A seed spreader's driver board needs a dry home ahead of the spreader's case. Heights are from the case's lower rim, distances forward from its nose, millimetres.

The board is 31 x 80, upright and facing right, with M3 screws at two opposite corners, 21 and 71 apart. Its cables enter the case through three 9 mm holes on the nose's centreline, at heights 59, 71 and 83, and must be covered on the way. The nose is rounded at 58 radius and leans 1°; two M3 screws with nuts are available there at height 72, 22 either side of the centreline.

A stay from above ends in an M3 screw, 77 forward at height 158. A lid on the right closes the box with a gasket and carries a plug socket that, with its wires, reaches 18 inward.

Vibration, rain, fertiliser. 150 a year.

Box, cable duct and fixing ears point in different directions, and the duct has to meet a rounded, leaning nose. Printed in PA12 they are one piece, with no tool and no joint to seal between them.

The box is 38 x 30 mm and 120 mm tall, with 2.2 mm side walls. Inside it is 33.6 mm wide and 103 mm high, which takes the board and leaves height above it for the socket. Two posts with threaded inserts carry the board.

A duct of 24 x 56 mm runs to the case and covers all three cable holes. Its end is shaped to the nose, and two ears, 3 mm thick, take the screws. The ears press that end over only 12 of its 56 mm height, and rain running down the nose creeps into a bare joint. A 2 mm bead of neutral-cure silicone therefore goes round the duct's end before the screws are tightened, and what they squeeze out is smoothed into the corner outside. Taking the box off means cutting the bead and laying a new one, but the board comes out with only the lid off. An insert in the roof takes the stay, so the box is held at two places and doesn't hang on the duct alone. The lid's four inserts sit in solid end blocks, outside the dry room. A 3 mm hole in the floor drains condensed water.

The model, in build123d:

```python
"""Control box. The case (housing) has its lower rim at z = 122 and its nose at x = -76; forward is -x, right is +y."""

from math import atan, hypot, pi, radians, tan
from build123d import *

CLEAR = {3: 3.4, 4: 4.5, 5: 5.5}  # clearance holes, ISO 273
DRIVER_HOLES = [(-10.5, 35.5), (10.5, -35.5)]
WALL = 2.2
DRAFT = 1
CASE_PLAN = (-76, 76, 58, 131, 40, 18)  # nose: x, half width, radius; tail: likewise
CASE_Z = 122
CASE_TOP = 225
BOX_X = -159
BOX_L = 38
BOX_W = 30
BOX_Z = 160
BOX_TOP = 280
DUCT_W = 24
DUCT_Z = (166, 222)
DUCT_EAR = (28, 12, 3)
DUCT_EAR_ANGLE = 15
BOX_SCREWS = [(BOX_X + x, z) for x in (-11, 11) for z in (275.5, 164)]
BOX_ROOM = (BOX_X - BOX_L / 2 + WALL, BOX_X + BOX_L / 2 - WALL, BOX_Z + 8, BOX_TOP - 9)
BAR_SCREW_X = BOX_X + 6
DRIVER_Y = -8
DRIVER_Z = 210
UP = (Align.CENTER, Align.CENTER, Align.MIN)
CUT = Mode.SUBTRACT


def rod(d, length, at=(0, 0, 0), along=(0, 0, 1), mode=Mode.ADD):
    with Locations(Plane(at, z_dir=along)):
        Cylinder(d / 2, length, align=UP, mode=mode)


def drill(d, depth, at=(0, 0, 0), along=(0, 0, 1)):
    rod(d, depth, at, along, CUT)


def block(x0, x1, y0, y1, z0, z1, mode=Mode.ADD):
    with Locations((x0, y0, z0)):
        Box(x1 - x0, y1 - y0, z1 - z0, align=Align.MIN, mode=mode)


def patch(x0, x1, y0, y1, r=0, mode=Mode.ADD):
    with Locations(((x0 + x1) / 2, (y0 + y1) / 2)):
        RectangleRounded(x1 - x0, y1 - y0, r, mode=mode) if r else Rectangle(x1 - x0, y1 - y0, mode=mode)


def figure(points, r=0):
    """A closed outline through the points, with its corners rounded."""
    if sum(a[0] * b[1] - a[1] * b[0] for a, b in zip(points, points[1:] + points[:1])) < 0:
        points = points[::-1]
    face = Face(Wire.make_polygon(points))
    return face.fillet_2d(r, face.vertices()) if r else face


def case_plan(inset=0.0):
    x0, y0, r0, x1, y1, r1 = CASE_PLAN
    slope = (y1 - y0) / (x1 - x0)
    half = lambda x: y0 + slope * (x - x0) - inset * hypot(1, slope)
    a, b = x0 + inset, x1 - inset
    face = figure([(a, -half(a)), (b, -half(b)), (b, half(b)), (a, half(a))])
    for x, r in ((a, r0), (b, r1)):
        face = face.fillet_2d(r - inset, [v for v in face.vertices() if abs(v.X - x) < 1e-6])
    return face


def insert_hole(at, along):
    drill(4, 4, at, along)
    drill(3.2, 7.5, at, along)


def lean(height):
    return height * tan(radians(DRAFT))


def drafted(sketch, z0, z1, mode=Mode.ADD, draft=DRAFT):
    """Extrudes a level sketch from z0 to z1, narrowing by the draft."""
    return extrude(Pos(0, 0, z0) * sketch, z1 - z0, taper=draft, mode=mode)


def cheek(side, z):
    """The outside of the housing's rounded nose, beside the duct, z outward."""
    x0, y0, r, x1, y1, _ = CASE_PLAN
    flat = y0 - r * tan((pi / 2 + atan((y0 - y1) / (x1 - x0))) / 2)
    return Pos(x0 + r, side * flat, z) * Rot(0, 0, 180 - side * DUCT_EAR_ANGLE) * Pos(r - lean(CASE_TOP - z), 0) * Rot(0, 90 + DRAFT, 0)


DUCT_SCREWS = [cheek(side, sum(DUCT_Z) / 2) for side in (1, -1)]

box_end, (reach, height, thick) = BOX_X + BOX_L / 2, DUCT_EAR
with BuildPart() as box:
    drafted(case_plan(-thick), CASE_TOP, CASE_Z)  # ears, screwed to the housing from outside
    block(BOX_X, 0, -reach, reach, (sum(DUCT_Z) - height) / 2, (sum(DUCT_Z) + height) / 2, Mode.INTERSECT)
    with BuildSketch(Plane.XZ):
        patch(BOX_X - BOX_L / 2, box_end, BOX_Z, BOX_TOP, 4)
    extrude(amount=BOX_W / 2, both=True)
    for wall, start, mode in ((0, box_end - 1, Mode.ADD), (WALL, box_end - 5, CUT)):  # duct to the housing
        with BuildSketch(Plane.YZ.offset(start)):
            patch(wall - DUCT_W / 2, DUCT_W / 2 - wall, DUCT_Z[0] + wall, DUCT_Z[1] - wall, 4 - wall)
        extrude(amount=CASE_PLAN[0] + 4 - start, mode=mode)
    drafted(case_plan(), CASE_TOP, CASE_Z, CUT)  # the duct's end fits the nose, and is bedded in silicone
    with Locations(*DUCT_SCREWS):
        Cylinder(CLEAR[3] / 2, 4 * thick, mode=CUT)
    block(*BOX_ROOM[:2], WALL - BOX_W / 2, BOX_W / 2, *BOX_ROOM[2:], CUT)
    for x, z in DRIVER_HOLES:
        rod(8, BOX_W / 2 + DRIVER_Y - 1, (BOX_X - x, DRIVER_Y, DRIVER_Z + z), (0, -1, 0))
        drill(4, 5.5, (BOX_X - x, DRIVER_Y, DRIVER_Z + z), (0, -1, 0))
    for x, z in BOX_SCREWS:
        insert_hole((x, BOX_W / 2, z), (0, -1, 0))
    insert_hole((BAR_SCREW_X, 0, BOX_TOP), (0, 0, -1))
    drill(3, 8, (BAR_SCREW_X, 0, BOX_Z))  # drain

result = box.part
```
